- One of two cheeks that make a gear into a lever in a gripper finger.
- Datum: the gear's axis, with the lever pointing along +x.
- Gear: a hexagonal stub 2 mm long and 6.96 mm across flats, with one corner on +x. The corner on −x is cut flat, 3.08 mm from the axis. It passes the torque and sets the lever's angle.
- At x = 30 mm: a 3.97 mm pin to the next link.
- The cheeks stand 4.5 mm apart, in a slot 9.0 mm wide.
- A larger gear turns close by and overlaps the cheeks' plane. Round the datum nothing may reach beyond 5.75 mm on its side.
- Load: up to 200 N at the pin, across the lever, shared by two cheeks.
- 300 a year, dry room.

Two cheeks and the 4.5 mm between them must fit a 9.0 mm slot. At 2 mm each they fill 8.5 mm and leave 0.25 mm a side.

The outline is a plain slot shape with 5.3 mm radii. That clears the neighbouring gear by 0.45 mm and leaves 1.8 mm of wall beside the hexagon's flats.

Each cheek takes 100 N. The weakest section runs through the hexagon's corners, 28 mm from the pin, where the stress is 2800 / (2 x (10.6³ − 7³) / (6 x 10.6)) = 105 MPa. Aluminium bears that easily, and I take 7075-T6 because the torque enters through edges only 2 mm thick.

The blank is laser-cut from sheet. A laser edge is too rough for a close drive, so the hexagon is cut small and broached to 7 mm, and the pin hole is reamed to 4 mm. The cut corner lets the plate on at one angle only. Both faces are flat and alike, so one part serves either side when turned over.

The model, in build123d:

```python
"""Link plate."""

import math
from build123d import *

def polar(length, angle, origin=(0, 0)):
    return (origin[0] + length * math.cos(math.radians(angle)), origin[1] + length * math.sin(math.radians(angle)))


def tan(angle):
    return math.tan(math.radians(angle))


CRANK_L = 30
PIN_BORE = 4
PLATE_T, CRANK_R = 2, 5.3
HEX_AF = 7
KEY_FLAT = 3.1


def keyed_hexagon(play=0, clock=0):
    """Corners, clockwise, of the hexagon between pinion and link plate; the one at -x is cut to an odd flat."""
    r, flat = (HEX_AF - play) / math.sqrt(3), KEY_FLAT - play / 2
    half = (r - flat) * tan(60)
    corners = [(-flat, half), *[polar(r, angle) for angle in (120, 60, 0, -60, -120)], (-flat, -half)]
    return [polar(y, 90 - clock, polar(x, -clock)) for x, y in corners]


with BuildPart() as side:
    with BuildSketch():
        SlotCenterPoint((CRANK_L / 2, 0), (CRANK_L, 0), 2 * CRANK_R)
        Polygon(*reversed(keyed_hexagon()), align=None, mode=Mode.SUBTRACT)
    extrude(amount=PLATE_T)
    with Locations((CRANK_L, 0)):
        Hole(PIN_BORE / 2)

result = side.part
```
